A closed instrument case that cools by 10 K loses 101 × 10/293 = 3.4 kPa inside, enough to hold its lid down. A small valve in the front wall lets air in through a porous membrane and keeps rain out. This part is the valve's body; we need 2,000 a year, for −10 to 40 °C.

Heights are from the wall's outside face, positive outward.

- The wall is 3.5 mm thick, with a 12.2 mm hole.
- A silicone seal, 1 mm thick with a 12 mm hole, lies on the outside. It should be squeezed by about a fifth.
- Inside, a nylon locknut M12 × 1.5, 5 mm thick, bears on the wall. A circuit board leaves 12 mm of depth.
- The membrane is a disc 24.4 mm across and 0.2 mm thick.
- A moulded ABS cap with a 24.5 mm bore closes over it. The cap's ledge presses the membrane's outer 1.1 mm from above, at height 3.5.

The body is a hollow threaded stem with a flange, and everything is round about one axis.

The M12 stem ends 10 mm inside the wall's outer face. The locknut reaches 3.5 + 5 = 8.5 mm, so 1.5 mm of thread shows past it, and the board stays 2 mm clear. A bore of 6 mm carries the air and leaves about 2 mm of plastic under the thread.

The flange is 24.5 mm across to fill the cap's bore. Its top is at 3.3 mm, which leaves exactly the membrane's 0.2 mm under the cap's ledge. The flat top also backs the membrane everywhere except over the bore.

Under the flange, a raised ring 16 mm across stands 0.2 mm proud. It presses the 1 mm seal to 0.8 mm close to the hole, where water would enter, and needs less nut force than squeezing the whole face.

Injection moulded ABS suits the thin sections and can be welded to the cap, which is also ABS. The mould parts under the flange and forms the thread, so nothing is machined.

CAD program (CadQuery, mm):

```python
"""Valve body."""

import cadquery as cq

FLAT_SEAL_T, SEAL_GAP, VALVE_STEM = 1, 0.8, 10


def turned(*profile):
    """A solid of revolution about z from (radius, z) corners."""
    return cq.Workplane("XZ").polyline(profile).close().revolve(360, (0, 0, 0), (0, 1, 0))


result = turned(
    (3, -VALVE_STEM),
    (5.5, -VALVE_STEM),
    (6, 0.5 - VALVE_STEM),
    (6, SEAL_GAP),
    (7.8, SEAL_GAP),
    (8, FLAT_SEAL_T),
    (12.25, FLAT_SEAL_T),
    (12.25, 3.3),
    (3.15, 3.3),
)
```
